- Upper half of a slide-in lithium battery case for a toy aircraft. Yearly need: 100,000.
- Datum (mm): z 0 at the joint with the tray; y from the case's front face; x from its middle.
- Tray: outline 28 × 69.5, corners R2; a tab 15 wide rises 1.5 just inside the rear wall.
- Screws, Ø1.4 × 6 into the tray: (±10.3,11.9) and (±10.3,66.5).
- Circuit board: top at z 0, y 1.2 to 14.2, held at the front screws.
- Socket: 9 wide, z 0 to 4, in the front face.
- Pouch cell: 25 wide, y 15.7 to 63.7, top z 5.7; may swell 1 mm. Its tabs run forward at z 0.4; a sensor's two thin leads run forward over its top at x ±0.9.
- Bay: roof z 9; sides x ±14.3 as far back as y 44, then ±16.
- Two fingers pull the case out by its tail.

A lithium cell calls for a flame-retardant plastic, so I mould the lid in V0 ABS with 1 mm walls. It stands 8.7 mm high, 0.3 mm under the bay's roof, with bevelled edges so that it slides in easily.

The ceiling stays 2 mm above the cell. That leaves room for a foam pad that holds the cell and still gives way when it swells. Cross walls ahead of and behind the cell stop it from sliding. They end 1.2 mm above the joint so that the tabs pass under the front one, and a 3 mm notch there lets the sensor's leads through.

Four square wells sink the screw heads to a 1.5 mm floor, so nothing catches in the bay and 6 mm screws reach the tray. The front two also clamp the circuit board. Plain 5.2 mm squares round the screws couldn't be moulded: at the joint each would stand 0.1 mm off the side wall, which leaves a slit 3.4 mm deep, and the front two would stand under 0.05 mm off the cross wall, too thin for any steel. So each well reaches 0.2 mm further outward and back, and merges with those walls. Its other two faces stay put, which keeps the room for the tray's tab between the rear wells. At the tail three small ribs on each side give the fingers a hold. The front wall is notched for the socket, open at the joint, so the mould needs no slide.

CAD program (build123d, mm):

```python
"""Battery lid, drawn where it sits in the aircraft: the joint with the tray is at z 17, the case's front face at y -4."""

import functools
import math
from build123d import *

WALL = 1.0
DRAFT = 1.0
LEAST_DRAFT = 0.7
FIT = 0.1  # play a side between mouldings
CLEAR_D = 1.6
PACK_W, PACK_Y0, PACK_Y1, PACK_Z0, PACK_SEAM_Z, PACK_Z1, PACK_R, PACK_EDGE = 28, -4, 65.5, 9.7, 17, 25.7, 2, 0.8
CELL_L = 48
CELL_T = 10
CELL_Y0 = 11.7
CELL_RIB = 2
TAB_GAP = 1.2
THERMISTOR_W = 3
GRIP_X, GRIP_Y, GRIP_D = 13.9, (55.8, 59.8, 63.8), 2
PACK_POST = (10.3, 7.9)
PACK_REAR_POST = (10.3, 62.5)
WELL_W, WELL_D, WELL_FLOOR = 5.2, 3.2, 1.5
WELL_REACH = 0.2  # the wells grow so far outward and back, to merge with the walls there
PLUG_W = 9
PLUG_H = 4
CELL_Z = PACK_Z0 + WALL + CELL_RIB
UP = (Align.CENTER, Align.CENTER, Align.MIN)


def lean(height, angle=DRAFT):
    """How far a drafted wall steps back over its height."""
    return abs(height) * math.tan(math.radians(angle))


def both(x, y):
    return [(x, y), (-x, y)]


def level(z):
    return Plane.XY.offset(z)


def posts(points, root_z, tip_z, d):
    """Drafted round posts, d across at their tips."""
    radii = (d / 2 + lean(tip_z - root_z), d / 2)
    with BuildPart() as part:
        with Locations(*[(x, y, min(root_z, tip_z)) for x, y in points]):
            Cone(*(radii if tip_z > root_z else radii[::-1]), abs(tip_z - root_z), align=UP)
    return part.part


def pins(points, mouth_z, end_z, d, lead_in=0.0, draft=0.0):
    """Round pins and plain holes, with a chamfer at the mouth."""
    depth = abs(end_z - mouth_z)
    with BuildPart() as part:
        with Locations(*[Plane((x, y, mouth_z), z_dir=(0, 0, end_z - mouth_z)).location for x, y in points]):
            if draft:
                Cone(d / 2 + lean(depth / 2, draft), d / 2 - lean(depth / 2, draft), depth, align=UP)
            else:
                Cylinder(d / 2, depth, align=UP)
            if lead_in:
                Cone(d / 2 + lead_in, d / 2, lead_in, align=UP)
    return part.part


def ribs(points, root_z, tip_z, width, length, draft=LEAST_DRAFT):
    """Drafted ribs, width by length at their tips."""
    grow = 2 * lean(tip_z - root_z, draft)
    with BuildPart() as part:
        for point in points:
            for z, more in ((root_z, grow), (tip_z, 0)):
                with BuildSketch(level(z)), Locations(point):
                    Rectangle(width + more, length + more)
            loft(ruled=True)
    return part.part


def stack(outline, steps):
    """A body through an outline at (z, inset) steps."""
    with BuildPart() as part:
        for z, inset in steps:
            with BuildSketch(level(z)):
                add(outline(inset))
        loft(ruled=True)
    return part.part


def pack_outline(inset=0.0):
    with BuildSketch() as outline, Locations((0, (PACK_Y0 + PACK_Y1) / 2)):
        RectangleRounded(PACK_W - 2 * inset, PACK_Y1 - PACK_Y0 - 2 * inset, PACK_R - inset)
    return outline.sketch


def pack_room(outer_z, wall=WALL):
    inner_z = outer_z + math.copysign(wall, PACK_SEAM_Z - outer_z)
    return stack(pack_outline, [(PACK_SEAM_Z, wall), (inner_z, wall + lean(inner_z - PACK_SEAM_Z))])


def pack_shell(outer_z):
    knee_z = outer_z + math.copysign(PACK_EDGE, PACK_SEAM_Z - outer_z)
    step = lean(knee_z - PACK_SEAM_Z)
    with BuildPart() as shell:
        add(stack(pack_outline, [(PACK_SEAM_Z, 0), (knee_z, step), (outer_z, step + PACK_EDGE)]))
        add(posts([p for y in GRIP_Y for p in both(GRIP_X, y)], PACK_SEAM_Z, knee_z, GRIP_D - 2 * step))  # finger grips
        add(pack_room(outer_z), mode=Mode.SUBTRACT)
    return shell.part


PACK_POSTS = both(*PACK_POST) + both(*PACK_REAR_POST)
CELL_STOPS = CELL_Y0 - WALL / 2 - 2 * FIT, CELL_Y0 + CELL_L + WALL / 2 + 2 * FIT


def pack_port():
    """The notch in the lid's front wall for the socket."""
    return ribs([(0, PACK_Y0)], PACK_SEAM_Z, PACK_SEAM_Z + PLUG_H + 2 * FIT, PLUG_W + 4 * FIT, 3 * WALL, DRAFT)


def screw_wells(grow=0.0):
    """The bores in which the lid's four screws are sunk."""
    return posts(PACK_POSTS, PACK_Z1, PACK_SEAM_Z + WELL_FLOOR - grow, WELL_D + 2 * grow)


@functools.cache
def make_battery_lid():
    ceiling = PACK_Z1 - WALL
    with BuildPart() as lid:
        add(pack_shell(PACK_Z1))
        # screw wells, and the walls that stop the cell; its tabs pass under the front one
        with BuildPart():
            wells = [(x + math.copysign(WELL_REACH / 2, x), y + WELL_REACH / 2) for x, y in PACK_POSTS]
            add(ribs(wells, ceiling, PACK_SEAM_Z, WELL_W + WELL_REACH, WELL_W + WELL_REACH))
            add(ribs([(0, y) for y in CELL_STOPS], ceiling, PACK_SEAM_Z + TAB_GAP, PACK_W, 0.9 * WALL))
            add(pack_room(PACK_Z1, WALL / 2), mode=Mode.INTERSECT)
        add(screw_wells(), mode=Mode.SUBTRACT)
        add(pins(PACK_POSTS, PACK_SEAM_Z, PACK_SEAM_Z + WELL_FLOOR, CLEAR_D), mode=Mode.SUBTRACT)
        add(ribs([(0, CELL_STOPS[0])], PACK_SEAM_Z, CELL_Z + CELL_T + WALL, THERMISTOR_W, 2 * WALL), mode=Mode.SUBTRACT)  # for the thermistor's leads
        add(pack_port(), mode=Mode.SUBTRACT)
    return lid.part


result = make_battery_lid()
```
